- Joins four guide blocks, a ball nut's bracket and a tool head inside a covered linear axis that lies on edge.
- Datum: centre of the blocks' top plane; x along travel, y across, z out.
- Blocks: 34 wide, centred at x = ±38, y = ±50, each with four M4 threads on 26 x 26, 5 deep.
- Nut bracket: 60 wide, top at z = 13, M5 threads at x = -1 and 16, y = ±25.
- Bearing housings, 52 wide and up to z = 11, pass beneath at the ends of travel. The one at the -x end also has a post up to z = 29, which comes as near as x = -72 in overtravel.
- The cover leaves a slot on each side from z = 3 to 15, beyond y = ±68; inside, it is clear up to z = 29 in the middle and z = 28 at y = ±50.
- In overtravel the +x end passes under lugs at y = ±21, underside z = 19, by up to 13 mm.
- Head: spacers stand outside the slots at y = ±86, with M5 screws at x = ±48 and ±63 and a 6 mm pin at x = 0.
- Load: 16 kg centred 100 out, and 551 N along x.

The carriage must reach from inside the cover to both sides of it, so it has a thick middle and two thin wings. It is milled from 6061-T6 plate, 140 x 186 x 25 mm.

A channel 62 mm wide and 13 mm deep clears the bearing housings, and its roof rests on the nut bracket. The roof is 12 mm thick and takes four counterbored M5 screws. Sixteen M4 screws hold the guide blocks, with their heads sunk.

The wings are 8 mm thick and run with 2 mm above and below in the slots. The head's weight tips it with 157 N x 0.1 m = 16 N m, about 91 N at each wing. At the root, 19 mm inside the screws, that gives 91 x 19 / 1,493 = 1.2 MPa. The thrust along x tips the head harder, with up to 551 N x 0.1 m = 55 N m. The pairs of screws are 111 mm apart, so each end of each wing takes about 248 N, and half the wing's length bears it: 248 x 19 / 747 = 6.3 MPa. Together that is 7.5 MPa, and 6061-T6 yields at 240 MPa or more.

Each wing has four M5 threads and a tight 6 mm hole for the pin that squares the head. The last 14 mm at the +x end is cut down to z = 18 and so passes under the lugs; the other end is cut the same.

CAD program (FreeCAD, mm):

```python
"""Y carriage. Here z counts from the axis' mounting face, so the brief's datum, the top of the guide blocks, is at z = 57."""

import FreeCAD as App
import Part
from FreeCAD import Vector


def pair(half, middle=0):
    return [middle - half, middle + half]


CLEAR = {3: 3.4, 4: 4.5, 5: 5.5, 6: 6.6, 8: 9}  # ISO 273 medium
COUNTERBORE = {3: 6, 4: 8, 5: 10, 6: 11, 8: 14}


class DOWEL:
    tight = 5.98


LEAD_IN = 0.5


class GUIDE_15:
    screw = 4
    top = 28
    block = 34
    holes = (26, 26)
    deep = 5


class Y:
    height = 92
    shoulder = 60
    skirt = 72
    carriage = 140
    wing = 93
    wing_holes = 86
    wing_screw = 5
    wing_x = pair(63) + pair(48)  # the inner screws stand clear of the tool plate, for a straight driver
    guide = GUIDE_15
    seat = 29
    rails = 50
    blocks = 38
    arch = (31, 70)
    back = (50, 82)
    bolt = 5
    bracket = (48, 60)
    bracket_holes = ([23, 40], 25)


class MODULE:
    gap = 2
    lug = (14, 12, 10)
    nose = 14
    arch_grip = 6  # grip: the thickness under a screw's head


m = Y
m.pad = m.height - 6  # underside of the cover's screw ribs
m.block_top = m.seat + m.guide.top
m.wing_z = (m.shoulder + MODULE.gap, m.skirt - MODULE.gap)
m.nose_top = m.pad - MODULE.lug[2] - 1  # the carriage's ends run under the lugs of the cap


def spots(xs, ys, z):
    """A place at each combination of x and y, at height z."""
    return [Vector(x, y, z) for x in xs for y in ys]


def block(xs, ys, zs):
    return Part.makeBox(xs[1] - xs[0], ys[1] - ys[0], zs[1] - zs[0], Vector(xs[0], ys[0], zs[0]))


def boss(places, d, height):
    return [Part.makeCylinder(d / 2, height, p) for p in places]


def drill(places, d, depth):
    return [Part.makeCylinder(d / 2, depth, p - Vector(0, 0, depth)) for p in places]


def sink(places, small, large):
    depth = (large - small) / 2
    return [Part.makeCone(small / 2, large / 2, depth, p - Vector(0, 0, depth)) for p in places]


def seat(shape, places, d, depth):
    """A bored or reamed seat with its lead-in."""
    return shape.cut(drill(places, d, depth)).cut(sink(places, d, d + 2 * LEAD_IN))


def counterbore(shape, places, d, grip, above):
    """For a socket screw whose head bears at each place."""
    return shape.cut(drill(places, CLEAR[d], grip)).cut(boss(places, COUNTERBORE[d], above))


def block_spots(guide, xs, ys, z):
    return [p for x in xs for y in ys for p in spots(pair(guide.holes[0] / 2, x), pair(guide.holes[1] / 2, y), z)]


def carriage_section(m, x):
    """Sits on the blocks, arches over the nut and reaches out through the slots beside the cover."""
    edge, (low, high) = m.rails + m.guide.block / 2, m.wing_z
    half = [m.arch, (m.arch[0], m.block_top), (edge, m.block_top), (edge, low), (m.wing, low), (m.wing, high), (m.back[0], high), m.back]
    corners = half + [(-y, z) for y, z in reversed(half)]
    points = [Vector(x, y, z) for y, z in corners]
    return Part.Face(Part.makePolygon(points + points[:1]))


def block_seat(m):
    """Where the heads of the blocks' screws bear, and their length."""
    length = 4 * (m.guide.screw - 1)
    return m.block_top + length - (m.guide.deep - 1), length


part = carriage_section(m, -m.carriage / 2).extrude(Vector(m.carriage, 0, 0))
part = counterbore(part, block_spots(m.guide, pair(m.blocks), pair(m.rails), block_seat(m)[0]), m.guide.screw, 12, 30)
part = counterbore(part, spots([x - m.bracket[0] / 2 for x in m.bracket_holes[0]], pair(m.bracket_holes[1]), m.arch[1] + MODULE.arch_grip), m.bolt, MODULE.arch_grip, 10)
part = part.cut(drill(spots(m.wing_x, pair(m.wing_holes), m.wing_z[1]), m.wing_screw, 11))
part = seat(part, spots([0], pair(m.wing_holes), m.wing_z[1]), DOWEL.tight, 11)
for x in pair(m.carriage / 2):
    part = part.cut(block(pair(MODULE.nose, x), pair(m.back[0]), (m.nose_top, m.back[1])))

result = part.removeSplitter()
Part.show(result)
```
